300 cross shafts a year are needed to take 0.5 N m from a mitre gear to a belt pulley in a compact cutter head. From the crossing point of the gear axes, the gear (6 mm bore, 2 mm keyway) lies at 5.6 to 12 mm with a 0.5 mm shim behind it, a bearing of 8 mm bore and 11.5 mm inner ring at 12.5 to 18.5 mm, the pulley (8 mm bore, 2 mm keyway) at 19.2 to 31.6 mm, a 0.8 mm flange next, and a tail bearing of 8 mm bore at 32.4 to 36.4 mm, closed by a cap whose 8 mm boss enters that bearing by 0.7 mm. The gear presses sideways with 95 N at 6.7 mm, the belt pulls 70 N, thrust at 6.7 mm radius reverses between 13 and 60 N, and pulley and tail bearing must slide off by hand to change the belt.

The gear overhangs, so the weak place is the 6 mm seat's root at 12.7 mm. There 95 N x 6 mm gives 0.57 N m, and 60 N of thrust at 6.7 mm radius adds 0.4 N m at most: together 46 MPa of bending on the plain section, or 51 MPa with the shear from the 0.5 N m that passes through it. Even tripled for the step's sharp corner, keyseat and thread, that is light for 42CrMo4, which is turned, hardened and ground.

Bearing and pulley leave only 0.7 mm between them. A 10.4 mm collar fills that gap and serves both: the bearing is clamped against one face from the gear's end, the pulley against the other from the tail.

The front journal is 8.005 mm, a press fit. The pulley's side is 7.99 mm, so everything there pushes off by hand. An M2.5 thread at the gear and an M3 at the tail take the end screws. The shaft stops at 35.4 mm, 0.3 mm short of the cap's boss, so the cap clamps the bearing and not the shaft. Both keyseats face the same way, which saves an indexing step.

CAD program (CadQuery, mm):

```python
"""Countershaft."""

import math
import cadquery as cq

END_X = 30
EDGE = 0.3
TAP_DRILL = {2: 1.6, 2.5: 2.05, 3: 2.5, 4: 3.3, 5: 4.2}
SHAFT_D = 8  # the bore of both bearings
GEAR_BEARING_W = 6
TAIL_BEARING_W = 4
JOURNAL = SHAFT_D + 0.005  # k5
PUSH_SEAT = SHAFT_D - 0.01  # for what comes off with the belt: a push fit, clamped from the end
WAVE_GAP = 0.9
KEY_W = 2
KEY_L = 6
KEYSEAT_DEPTH = 1.2
SLIP = 0.02
COVER_T = 8.5
COVER_WALL = 1.2
COVER_FLOOR_X = END_X + COVER_T - COVER_WALL
GEAR_BORE = 6
GEAR_FRONT = 5.6
GEAR_BACK = 12
SHIM_T = 0.5  # nominal: picked by the gauged depth of the bearing's face, before the gear goes on
GEAR_SCREW_D = 2.5
GEAR_THREAD = 6
GEAR_DRILL = 7
GEAR_SHOULDER = GEAR_BACK + SHIM_T
PULLEY_L = 12.4
FLANGE_L = 0.8
CAP_BOSS_L = 0.7
TAIL_X = COVER_FLOOR_X - WAVE_GAP - TAIL_BEARING_W
PULLEY_X = TAIL_X - FLANGE_L - PULLEY_L
RELIEF_W, RELIEF_DEPTH = 0.9, 0.2  # grinding relief at each shoulder
CLAMP_GAP = 0.2  # a shaft or step ends so far inside what is clamped on it
SHOULDER_D = 10.4
GEAR_KEY_AT = (GEAR_FRONT + GEAR_BACK) / 2
KEY_X = PULLEY_X + PULLEY_L / 2
SHAFT_END_X = TAIL_X + TAIL_BEARING_W - CAP_BOSS_L - EDGE
END_SINK, END_THREAD, END_DRILL = 4.2, 7.5, 9


def broken(corners):
    """Points (r, z) of a half section; a third number chamfers that corner."""
    points = []
    for before, corner, after in zip(corners[-1:] + corners[:-1], corners, corners[1:] + corners[:1]):
        here = corner[:2]
        if len(corner) == 2:
            points.append(here)
            continue
        for other in (before[:2], after[:2]):
            share = corner[2] / math.dist(here, other)
            points.append(tuple(a + (b - a) * share for a, b in zip(here, other)))
    return points


def relief(d, shoulder, way):
    """Corners from a shoulder's root, through its relief groove, onto the journal that lies that way."""
    root, end = d / 2 - RELIEF_DEPTH, shoulder + way * RELIEF_W
    return [(root, shoulder), (root, end), (d / 2, end)][::way]


GEAR_END, GEAR_STEP = GEAR_FRONT + CLAMP_GAP, GEAR_SHOULDER + CLAMP_GAP
GEAR_SEAT = [(0, GEAR_END), ((GEAR_BORE - SLIP) / 2, GEAR_END, EDGE), ((GEAR_BORE - SLIP) / 2, GEAR_STEP), (JOURNAL / 2, GEAR_STEP, 0.2)]
TAIL_END = [(PUSH_SEAT / 2, SHAFT_END_X, EDGE), (0, SHAFT_END_X)]
COUNTER_COLLAR_X = GEAR_SHOULDER + GEAR_BEARING_W
COUNTER_SECTION = [
    *GEAR_SEAT, *relief(JOURNAL, COUNTER_COLLAR_X, -1), (SHOULDER_D / 2, COUNTER_COLLAR_X), (SHOULDER_D / 2, PULLEY_X), *relief(PUSH_SEAT, PULLEY_X, 1), *TAIL_END]


def keyseat(shaft_d, at, length=KEY_L):
    return (
        cq.Workplane("YZ", origin=(shaft_d / 2 - KEYSEAT_DEPTH, 0, at))
        .slot2D(length, KEY_W, 90)
        .extrude(KEY_W)
    )


GEAR_KEYSEAT = (GEAR_BORE, GEAR_KEY_AT - KEY_W / 2, KEY_L + KEY_W)
PULLEY_KEYSEAT = (SHAFT_D, KEY_X, KEY_L)

shaft = cq.Workplane("XZ").polyline(broken(COUNTER_SECTION)).close().revolve(360, (0, 0, 0), (0, 1, 0))
for seat in (GEAR_KEYSEAT, PULLEY_KEYSEAT):
    shaft = shaft.cut(keyseat(*seat))

shaft = (
    shaft
    .faces("<Z").workplane().hole(GEAR_SCREW_D, GEAR_THREAD)
    .faces("<Z").workplane().hole(TAP_DRILL[GEAR_SCREW_D], GEAR_DRILL)
    .faces(">Z").workplane().cskHole(3, END_SINK, 90, END_THREAD)
    .faces(">Z").workplane().hole(TAP_DRILL[3], END_DRILL)
)

result = shaft
```
